A satellite's solar panel is a sandwich: two 0.5 mm carbon skins, 23 mm apart, bonded to aluminium honeycomb. Each lower corner needs a piece between the skins that takes the hinge's screws.

Measure from the panel's bottom edge and from the hinge's middle line, which lies 37 mm in from the side edge. Two M5 screws pass right through the panel, 12.5 mm either side of that line and 12 mm up. The hinge leaf bears on the back skin over 58 mm width and the lowest 32 mm. A 44 × 22 mm cap under the screw heads bears on the front skin, centred on the screws.

The panel weighs about 5 kg and hangs on two hinges; launch gives 10 g along it. Air pressure then falls to vacuum within minutes. The honeycomb above the piece is vented. Mass matters. We need eight a year.

Launch puts 5 × 98 / 2 = 245 N on each hinge, which is little. What would crush honeycomb is the clamping of the screws, so the lowest 31 mm is solid, with two 5.5 mm clearance holes.

The block is 74 × 95 × 23 mm. Its width reaches from the panel's side edge to the same distance beyond the hinge line, and its height spreads the load into both skins by adhesive. Above the solid part a 58 × 56 mm window leaves 8 mm walls and saves about 0.2 kg.

Bonded skins close that window. In vacuum, trapped air would push on each skin with 3,160 mm² × 0.1 MPa = 316 N and peel it. A 2 mm hole through the upper wall lets the air into the vented core.

It is milled from 6061, with 10 mm corner radii in the window, and the vent is drilled in a jig. It is painted black, except on its bonded faces.

CAD program (CadQuery, mm):

```python
"""Hinge insert."""

import cadquery as cq

CLEAR = {3: 3.4, 4: 4.5, 5: 5.5, 6: 6.6, 8: 9, 10: 11, 12: 13.5, 16: 17.5}  # ISO 273 medium
PANEL_T = 24
FACE_T = 0.5
CORE_T = PANEL_T - 2 * FACE_T
HINGE_INSERT_SIZE = (74, 95)
INSERT_VENT = (2, 10)  # diameter and depth: it lets the air out of a hinge insert's window, into the vented core
LEAF_SCREW = (12.5, 12)

wide, high = HINGE_INSERT_SIZE
window = (
    cq.Workplane("XY", origin=(0, 59, 0))
    .box(wide - 16, 56, CORE_T, centered=(True, True, False))
    .edges("|Z")
    .fillet(10)
)
vent_d, vent_depth = INSERT_VENT
vent = cq.Workplane("XZ", origin=(0, high, CORE_T / 2)).circle(vent_d / 2).extrude(vent_depth)

result = (
    cq.Workplane("XY")
    .box(wide, high, CORE_T, centered=(True, False, False))
    .faces(">Z")
    .workplane(origin=(0, 0, CORE_T))
    .pushPoints([(s * LEAF_SCREW[0], LEAF_SCREW[1]) for s in (-1, 1)])
    .hole(CLEAR[5])
    .cut(window)
    .cut(vent)
)
```
